Three thrusters of an underwater vehicle hang below its deck, each by one of these pieces, so 60 are needed a year. The thruster offers a flat pad 28 mm square with four M4 threads on a 16 mm square, and the flat underside of the 12 mm deck has two holes for countersunk M5 screws from above, 52 mm apart, centred over the pad and on a line square to the thrust. The thrust of 36 N, ahead or astern, acts 60 mm below the pad, always under water.

The piece joins two screw patterns that can't share screws: the pad's are fitted first, from the side that later lies on the deck. So their M4 heads are countersunk and the top stays flat.

Thrust tips the bracket about the line of the two deck screws with 36 N × 68 mm = 2.4 N m. The middle is therefore 30 mm wide. Its edge bears on the deck 15 mm from that line, and the two screws share about 160 N. Toward the ends the outline narrows to ears of 8 mm radius round the screws, 68 mm over all.

A thickness of 8 mm holds M5 brass inserts 7 mm long, which can be undone more often than threads in plastic.

PA12 printed from powder doesn't corrode.

CAD program (build123d, mm):

```python
"""Thruster bracket."""

import math
from build123d import *

SIDES = (-1, 1)  # signs of x and y
CLEAR = {2: 2.4, 2.5: 2.9, 3: 3.4, 4: 4.5, 5: 5.5, 6: 6.6, 8: 9}  # ISO 273, medium
SINK = 2.24  # head of an ISO 10642 screw, in diameters
PAD_SCREWS = 16
BRACKET_L, BRACKET_W, BRACKET_T, BRACKET_BOLTS = 68, 30, 8, 52


def belt(*circles):
    """The face inside a taut band round circles (x, y, radius), given anticlockwise."""
    spans = []
    for (x0, y0, r0), (x1, y1, r1) in zip(circles, [*circles[1:], circles[0]]):
        out = math.atan2(y1 - y0, x1 - x0) - math.acos((r0 - r1) / math.hypot(x1 - x0, y1 - y0))
        normal = Vector(math.cos(out), math.sin(out))
        spans.append((Vector(x0, y0) + normal * r0, Vector(x1, y1) + normal * r1))
    with BuildSketch() as face:
        with BuildLine():
            for (start, end), (after, _) in zip(spans, [*spans[1:], spans[0]]):
                Line(start, end)
                TangentArc(end, after, tangent=end - start)
        make_face()
    return face.sketch


def countersunk(d, depth):
    CounterSinkHole(CLEAR[d] / 2, SINK * d / 2, depth, 90)


PAD_HOLES = [(i * PAD_SCREWS / 2, k * PAD_SCREWS / 2) for i in SIDES for k in SIDES]

with BuildPart() as bracket:
    with BuildSketch():
        add(belt((BRACKET_BOLTS / 2, 0, (BRACKET_L - BRACKET_BOLTS) / 2), (PAD_SCREWS / 2, PAD_SCREWS / 2, (BRACKET_W - PAD_SCREWS) / 2),
                 (-PAD_SCREWS / 2, PAD_SCREWS / 2, (BRACKET_W - PAD_SCREWS) / 2), (-BRACKET_BOLTS / 2, 0, (BRACKET_L - BRACKET_BOLTS) / 2),
                 (-PAD_SCREWS / 2, -PAD_SCREWS / 2, (BRACKET_W - PAD_SCREWS) / 2), (PAD_SCREWS / 2, -PAD_SCREWS / 2, (BRACKET_W - PAD_SCREWS) / 2)))
    extrude(amount=BRACKET_T)
    with Locations(*[(x, y, BRACKET_T) for x, y in PAD_HOLES]):
        countersunk(4, BRACKET_T)
    with Locations(*[(side * BRACKET_BOLTS / 2, 0) for side in SIDES]):
        Hole(3)  # M5 inserts

result = bracket.part
```
